Datum: an M6 bolt's axis on the front face of a level busbar, 30 high.

- Connects the middle phase's busbar to the middle terminal of a feeder breaker, up to 63 A at 400 V.
- The terminal's M6 screw is 225 below the datum. Its seat is 30 further forward than the busbar's face.
- The terminal lies in a pocket 19 wide and 22 high. The neighbouring poles, with bars of the same kind, are 25 to each side.
- Another phase's busbar, also 30 high and with its face in the same plane, crosses 60 below the datum. Keep at least 8 mm of air to it and to the other poles.
- M6 washers are 14 across.
- Indoors, -45 to +40 °C; 600 a year.

The terminal pocket limits the bar to less than 19 wide, so it is copper, 15 x 3, with round edges and tinned. At 63 A that is 1.4 A/mm², and 2.6 beside the 6.6 mm holes. Neighbouring bars at 25 pitch keep 10 apart.

The bar is bent the flat way, twice by 45°. It lies flat on the busbar for 17 below the bolt, past the busbar's edge at 15 and the washer's at 7. Then it steps 30 forward and runs straight down to the terminal.

The step comes early so that the bar is clear of the other phase's busbar: about 17 of air remains at that busbar's upper edge. The ends reach 9 past each hole, which leaves 2 in the pocket. Bends have a middle radius of 7.5, gentle enough for copper.

The model, in CadQuery:

```python
"""Feeder bar B."""

import math
import cadquery as cq

BAR_T = 5
EDGE_R = 1.2
BAR_BEND = 2.5
DEVICE_X = 1304
BUS_RAIL_X = 1264
TERMINAL_H = 25
STANDOFF_H = 30
BUSBAR_Z = (1320, 1260, 1200)
FEEDER_Z = 980
BREAKER_TERMINALS = 110
FEEDER_BAR = (15, 3)
FEEDER_END = 9
JOGGLE_FLAT = 20
CLEAR = {4: 4.5, 5: 5.5, 6: 6.6, 8: 9, 10: 11, 12: 13.5, 16: 17.5}
THROUGH = 4000
TERMINAL_X, BUSBAR_X = DEVICE_X + TERMINAL_H, BUS_RAIL_X + STANDOFF_H

reach = FEEDER_Z + BREAKER_TERMINALS / 2 - BUSBAR_Z[1]
step = TERMINAL_X - BUSBAR_X - BAR_T
w, t = FEEDER_BAR

# Each 45 degree bend starts and ends this far from its corner
setback = BAR_BEND * t * math.tan(math.radians(22.5))
diagonal = setback * math.sqrt(0.5)
x0, x1 = t / 2, step + t / 2
z0, z1 = -JOGGLE_FLAT, -(JOGGLE_FLAT + step)

# Middle line of a bar that lies on a busbar at the origin and steps out, at 45 degrees, to a terminal at reach along Z.
middle = (
    cq.Workplane("XZ")
    .moveTo(x0, FEEDER_END)
    .lineTo(x0, z0 + setback)
    .tangentArcPoint((x0 + diagonal, z0 - diagonal), relative=False)
    .lineTo(x1 - diagonal, z1 + diagonal)
    .tangentArcPoint((x1, z1 - setback), relative=False)
    .lineTo(x1, reach - FEEDER_END)
)

# Round-edged bar, bent the flat way along a middle line.
section = cq.Sketch().rect(t, w).vertices().fillet(EDGE_R)
bar = (
    cq.Workplane("XY", origin=(x0, 0, FEEDER_END))
    .placeSketch(section)
    .sweep(middle)
)

holes = (
    cq.Workplane("YZ")
    .pushPoints([(0, 0), (0, reach)])
    .circle(CLEAR[6] / 2)
    .extrude(THROUGH, both=True)
)

result = bar.cut(holes)
```
